A busway's earth bar must be joined to its steel housing, 16.5 mm away from face to face, by a path that carries 12 kA for 1 s, for which copper needs 84 mm² and steel 207. Taking the first of two M6 bolts in the bar as datum, the second is 17 mm along; two M10 bolts to the housing lie 144.5 mm along, 15 mm above and 35 mm below, and an M10 cable stud 131.5 mm along and 10 mm below, all with square necks and the M10 heads, 22 mm across, out of reach once closed in. From 42 to 118 mm along, other parts fill the first 12 mm beyond the bar's face, and before that a support does so from 13 mm below the datum down; the housing's end wall is at 159.5 mm, and a sill must pass 48 mm below the datum during assembly. It is used indoors, and 2,000 are needed a year.

Copper keeps this strap thin. It is 40 x 3.04 mm, and (40 - 6.6) x 3.04 = 101 mm² remains at an M6 hole, against the 84 needed. Steel of the same width would have to be 207 / 33.4 = 6.2 mm thick there.

The leg lies flat on the earth bar. Its bolts sit 7.5 mm below its middle, so that its lower edge stays 0.5 mm above the support. A 45° crank then takes the strap out to the housing's wall, so that it passes outside the parts beside the bar; its straight run clears them by 1.4 mm.

Beyond them it widens to a palm 39 x 74 mm, which takes both bonding bolts and the cable stud, with room for their heads. The palm ends 46.5 mm below the datum, so the sill passes under it.

Square holes hold the bolts' necks, so no hidden head needs a spanner. At 2,000 a year, laser cutting and two bends need no dedicated die. Tinning keeps the contact faces from oxidising.

The part in CadQuery (millimetres):

```python
"""Earth link. A cranked strap: two bolts through the PE bar hold its leg, and its palm takes the two bonding bolts and the terminal's.

x = 0 is the middle of the crank and z = 0 the middle of the strap's width. The brief's datum, the first M6 bolt, is at x = -35.5, z = -7.5, and the bar's face at y = 34.
"""

import math
import cadquery as cq

SHEET = 1.52  # 16 gauge
POLES = N, L1, L2, L3, PE = -2, -1, 0, 1, 2  # places in the stack, from near to far
LIVE_T = 4
BAR_T = {pole: LIVE_T / 2 if pole == PE else LIVE_T for pole in POLES}
TAP_PITCH = 17
TAP_Y = {pole: pole * TAP_PITCH - (LIVE_T - BAR_T[pole]) / 2 for pole in POLES}
BULGE_Y = 52
LINK_T = 3.04  # as 11 gauge steel; order the copper by its thickness, since its 11 gauge can mean 2.3
LINK_W = 40
LINK_R = 2
LINK_ANGLE = 45
LINK_LEG = 48  # on the bar
LINK_FOOT = 122  # on the bulge, which is the housing's wall here
LINK_PALM = (39, 74)  # the foot's end: beyond the parts beside the bar, where the bolts' heads have room, and above the sill, which passes under it
LINK_DROP = 7.5  # of the bar's bolts below the link's middle
LINK_HOLES = [(-x, -LINK_DROP) for x in (18.5, 35.5)]
TERMINAL_HOLE = (96, -17.5)
BOND_X, BOND_PITCH = 109, 50
BOND_HOLES = [(BOND_X, TERMINAL_HOLE[1] + side * BOND_PITCH / 2) for side in (-1, 1)]
EARTH_HOLES = [*BOND_HOLES, TERMINAL_HOLE]
M6_SQUARE = 6.6
M10_SQUARE = 11
SQUARE_R = 0.5
LINK_IN = TAP_Y[PE] + BAR_T[PE] / 2
LINK_OUT = BULGE_Y - SHEET
LINK_RUN = (LINK_OUT - LINK_IN - LINK_T) / math.tan(math.radians(LINK_ANGLE))


def corner_edges(corners):
    """Selector of the strap's upright edges at two corners of its section."""
    first, second = [cq.selectors.NearestToPointSelector((x, y, 0)) for x, y in corners]
    return first + second


def square_holes(points, size):
    """Cutters for square holes with rounded corners."""
    square = cq.Sketch().rect(size, size).vertices().fillet(SQUARE_R)
    return cq.Workplane("XZ").pushPoints(points).placeSketch(square).extrude(-BULGE_Y)


# the section's corners, inside and outside the two bends
shift = LINK_T / 2 * math.tan(math.radians(LINK_ANGLE / 2))
inside = [(-LINK_RUN / 2 - shift, LINK_IN + LINK_T), (LINK_RUN / 2 + shift, LINK_OUT - LINK_T)]
outside = [(-LINK_RUN / 2 + shift, LINK_IN), (LINK_RUN / 2 - shift, LINK_OUT)]

strap = (
    cq.Workplane("XY")
    .polyline([
        (-LINK_LEG, LINK_IN),
        outside[0],
        inside[1],
        (LINK_FOOT, LINK_OUT - LINK_T),
        (LINK_FOOT, LINK_OUT),
        outside[1],
        inside[0],
        (-LINK_LEG, LINK_IN + LINK_T),
    ])
    .close()
    .extrude(LINK_W / 2, both=True)
    .edges(corner_edges(inside)).fillet(LINK_T)
    .edges(corner_edges(outside)).fillet(2 * LINK_T)
)

palm = (
    cq.Workplane("XZ", origin=(0, LINK_OUT, 0))
    .moveTo(LINK_FOOT - LINK_PALM[0] / 2, LINK_W / 2 - LINK_PALM[1] / 2)
    .rect(*LINK_PALM)
    .extrude(LINK_T)
)

link = (
    strap.union(palm)
    .edges("|Y").fillet(LINK_R)
    .cut(square_holes(LINK_HOLES, M6_SQUARE))
    .cut(square_holes(EARTH_HOLES, M10_SQUARE))
)

result = link
```
